Each arm of a toy robot is guided by a pair of parallel links, and this is the plain one of the pair. Heights are from the floor of the slot that it swings in.

- Two steel pins of 2 in diameter, 28.2 apart. The slot is 4.9 high.
- At the shoulder end a stop strikes the link's eye with up to 41 N. That eye must be round, 4.2 across, about the pin. A pull on the wing tip puts up to 74 N along the link.
- When the arm is shut, a flat cover comes up to 0.3 above the floor under the middle of the link, but not under its ends.
- A child may press down with 10 N on the wing tip, 82 outward of the shoulder pin. Assume this link carries half.
- It swings 58 degrees with little friction, dry.
- The same piece should serve left and right: 400,000 a year.

Pressing on the wing bends the link downward, so height matters most. The eyes use the whole slot: 4.6, with 0.15 above and below. Each gives the pin a 2.1 bearing 4.0 long between lead-ins, which also resists tilting.

The shank's underside is raised by 0.4, to 0.55 above the floor, and clears the cover. It is 3.4 wide at the ends and 4 in the middle. A groove 1 wide in each face keeps the section thin for moulding and leaves a web of 1.5.

Just outside the shoulder eye the half load gives about 395 N mm on a section modulus of 7.4 mm³, or 53 MPa. Acetal yields near 65, so this passes with little to spare and must be tested. The 74 N lengthwise adds only about 8 MPa at the eyes.

The link is symmetrical end to end and side to side, so one moulding fits both arms. It parts at mid-height, with draft both ways.

The model, in FreeCAD:

```python
"""Rear link. The origin is on one pin's axis at the link's mid-height, 2.45 above the slot's floor; SLOT_FLOOR and SLOT_TOP are heights in the whole toy."""

import math
import FreeCAD as App
import Part
from FreeCAD import Vector

DRAFT = 1
LEAD = 0.3
PIN_CLOSE_D = 2.1
LINK_L = 28.2
SLOT_FLOOR, SLOT_TOP, LINK_PLAY = 78.4, 83.3, 0.15
LINK_H = SLOT_TOP - SLOT_FLOOR - 2 * LINK_PLAY


def shrunk(outline, by):
    """An outline with each side moved inward."""
    out = []
    for a, p, b in zip(outline[-1:] + outline[:-1], outline, outline[1:] + outline[:1]):
        m, n = (Vector(s[1] - t[1], t[0] - s[0], 0).normalize() for s, t in ((a, p), (p, b)))
        step = (m + n) * (by / (1 + m.dot(n)))
        out.append((p[0] + step.x, p[1] + step.y))
    return out


def sketch(outline, level):
    """A closed wire from its corners."""
    return Part.makePolygon([Vector(x, y, level) for x, y in outline + outline[:1]])


def pad(outline, start, end, draft):
    """Extrudes an outline from start to end, narrowing by the draft."""
    tip = shrunk(outline, abs(end - start) * math.tan(math.radians(draft)))
    return Part.makeLoft([sketch(outline, start), sketch(tip, end)], True, True)


def boss(x, d, start, end, draft):
    """A round boss from start to end, narrowing by the draft."""
    high = abs(end - start)
    narrow = d / 2 - high * math.tan(math.radians(draft))
    return Part.makeCone(d / 2, narrow, high, Vector(x, 0, start), Vector(0, 0, math.copysign(1, end - start)))


def bore(x, d, bottom, top):
    """A hole for a pin or peg, with a lead-in at each mouth."""
    profile = [
        (0, bottom),
        (d / 2 + LEAD, bottom),
        (d / 2, bottom + LEAD),
        (d / 2, top - LEAD),
        (d / 2 + LEAD, top),
        (0, top),
    ]
    wire = Part.makePolygon([Vector(x + r, 0, z) for r, z in profile + profile[:1]])
    return Part.Face(wire).revolve(Vector(x, 0, 0), Vector(0, 0, 1), 360)


EYE_D = 4.2
REAR_LINK = [(0, -1.7), (LINK_L / 2, -2), (LINK_L, -1.7), (LINK_L, 1.7), (LINK_L / 2, 2), (0, 1.7)]
REAR_LINK_RELIEF = 0.4  # raises the shank's underside, which passes over the flat cover when the arm is shut

half = LINK_H / 2
solids = []
cuts = []
for face, shank in ((half, half), (-half, REAR_LINK_RELIEF - half)):
    solids.append(pad(REAR_LINK, 0, shank, DRAFT))
    cuts.append(Part.makeBox(LINK_L - 7.2, 1, half * 2 / 3, Vector(3.6, -0.5, min(face / 3, face))))
    for x in (0, LINK_L):
        solids.append(boss(x, EYE_D, 0, face, DRAFT))
for x in (0, LINK_L):
    cuts.append(bore(x, PIN_CLOSE_D, -half, half))

link = solids[0].multiFuse(solids[1:]).removeSplitter()
for tool in cuts:
    link = link.cut(tool)

result = link
Part.show(result)
```
